A field probe is a conducting 40 mm sphere made in two halves, with a preamplifier inside. This is the outer half. Datum is the sphere's centre, positive outward.

- The inner half has an M35 x 0.75 thread, open at the datum plane.
- The preamplifier is a disc 33 mm across, sprung outward. This half must stop it at -5 mm and touch the contact land on its rim, outside 30 mm diameter. A can on it, 27 mm across, stands 6 mm high.
- For launch a plastic guide in the satellite's wall holds the probe. Its bore is 8.2 mm, its mouth is at +24 mm and its bottom at +43 mm. An O-ring at +30 mm grips whatever enters, sized for 8 mm. At least 14 mm must sit in the straight bore, which begins at +27 mm.

The probe weighs 60 g, so the guide sees 12 N at 20 g. Four are needed a year.

Everything here is round about one axis, so it is turned from 6061-T6 bar. The second set-up holds the sphere in soft jaws bored to fit it. The outside is plated bright.

An 8 mm stub, in one piece with the half-sphere, ends at +42 mm behind a 1 mm chamfer. That puts 14 mm of full diameter in the straight bore and leaves 1 mm to its bottom. Even if the guide alone held the probe, 12 N at the sphere's centre, 27 mm from the straight bore, would give 324 N mm, or 6.4 MPa in the stub. A 0.5 mm fillet eases its root.

The threaded spigot is 5 mm long. Its end face stops the preamplifier and is its electrical contact, from 30 mm diameter outward. A relief of 1.5 mm behind the thread lets the two halves close at the equator.

Inside, a 30 mm bore tapers to a 15 mm floor. That clears the can and leaves 3 to 5 mm of wall in the half-sphere, and 1.9 mm at the relief.

The model, in build123d:

```python
"""Probe cap. The outer half of the electrode, with the stub that its launch cone holds."""

from build123d import *

PROBE_D, STUB_D, STUB_END = 40, 8, 42
PROBE_THREAD = 35
PROBE_SPIGOT = 5
PROBE_BORE = 30
PROBE_ROOM = 17
PROBE_FLOOR = 15
RELIEF_W = 1.5
ON = (Align.CENTER, Align.CENTER, Align.MIN)
UNDER = (Align.CENTER, Align.CENTER, Align.MAX)

with BuildPart() as cap:
    Sphere(PROBE_D / 2)
    Box(PROBE_D + 1, PROBE_D + 1, PROBE_D, align=ON, mode=Mode.INTERSECT)
    Cylinder(STUB_D / 2, STUB_END, align=ON)
    chamfer(cap.edges().sort_by(Axis.Z)[-1], 1)
    fillet([e for e in cap.edges().filter_by(GeomType.CIRCLE) if abs(e.radius - STUB_D / 2) < 0.01 and e.center().Z < PROBE_D / 2], 0.5)
    Cylinder(PROBE_THREAD / 2 - 0.6, RELIEF_W, align=UNDER)
    with Locations((0, 0, -RELIEF_W)):
        Cylinder(PROBE_THREAD / 2, PROBE_SPIGOT - RELIEF_W, align=UNDER)
    chamfer(cap.edges().sort_by(Axis.Z)[0], 0.5)
    with BuildSketch(Plane.XZ):
        Polygon((0, -PROBE_SPIGOT), (PROBE_BORE / 2, -PROBE_SPIGOT), (PROBE_BORE / 2, PROBE_ROOM - 9), (PROBE_FLOOR / 2, PROBE_FLOOR), (0, PROBE_FLOOR), align=None)
    revolve(mode=Mode.SUBTRACT)

result = cap.part
```
